- Connects a 10 mm outside water tube to a rubber hose of 10 bore.
- Three per pump, 1,200 a year. Two sit on copper tubes with 8 bore, and one on a stainless tube with 7 bore.
- Water at 3 bar and 5 L/min; the passage must stay at least 6 mm wide.
- The stainless tube cools a hot boiler, so its tail also sees bursts of steam.
- The joint to the tube is permanent and must survive a hose being pulled off and pushed on again.
- The hose is held with a common hose clip.

Brass CW617N resists the water, turns freely from bar and can be silver-brazed to both copper and stainless.

The tube enters a socket 10.2 across and 8 deep, which leaves 0.1 mm all round for the braze. The bore beyond is 7, so its step stops the tube, and 5 L/min flows through at 2.2 m/s.

Two barbs rise from 9.5 to 11.5 and stretch the 10 mm hose by 15%. They are 12 mm apart, with long slopes toward the tip so the hose slides on, and short backs that hold it. The wall at the barb root is 1.25 mm.

Behind the barbs the body grows to 13, which ends the hose's travel and leaves 1.4 mm of wall round the socket. The whole tail is 42 long.

CAD program (CadQuery, mm):

```python
"""Hose tail."""

import cadquery as cq

SOLDER_GAP = 0.1
TUBE_D = 10
SOCKET_L = 8
TUBE_OFF = TUBE_D / 2 + SOLDER_GAP
TAIL_D, TAIL_L, TAIL_BORE, BARB_D, BARB_ROOT, BARB_L, BARBS = 13, 42, 7, 11.5, 9.5, 12, 2  # for hose of 10 bore


def tail_outline():
    """(diameter, z) from the tip to the socket's mouth."""
    barbs = [p for k in range(BARBS) for p in ((BARB_ROOT, TAIL_L - k * BARB_L), (BARB_D, TAIL_L - (k + 1) * BARB_L + 1.5))]
    return [*barbs, (BARB_ROOT, TAIL_L - BARBS * BARB_L), (TAIL_D, TAIL_L - BARBS * BARB_L - 3), (TAIL_D, 0)]


tail = (
    cq.Workplane("XZ")
    .polyline([(0, 0), (0, TAIL_L), *[(d / 2, z) for d, z in tail_outline()]])
    .close()
    .revolve(360, (0, 0, 0), (0, 1, 0))
    .copyWorkplane(cq.Workplane("XY"))
    .circle(TAIL_BORE / 2)
    .cutBlind(TAIL_L)
    .copyWorkplane(cq.Workplane("XY"))
    .circle(TUBE_OFF)
    .cutBlind(SOCKET_L)
)

result = tail
```
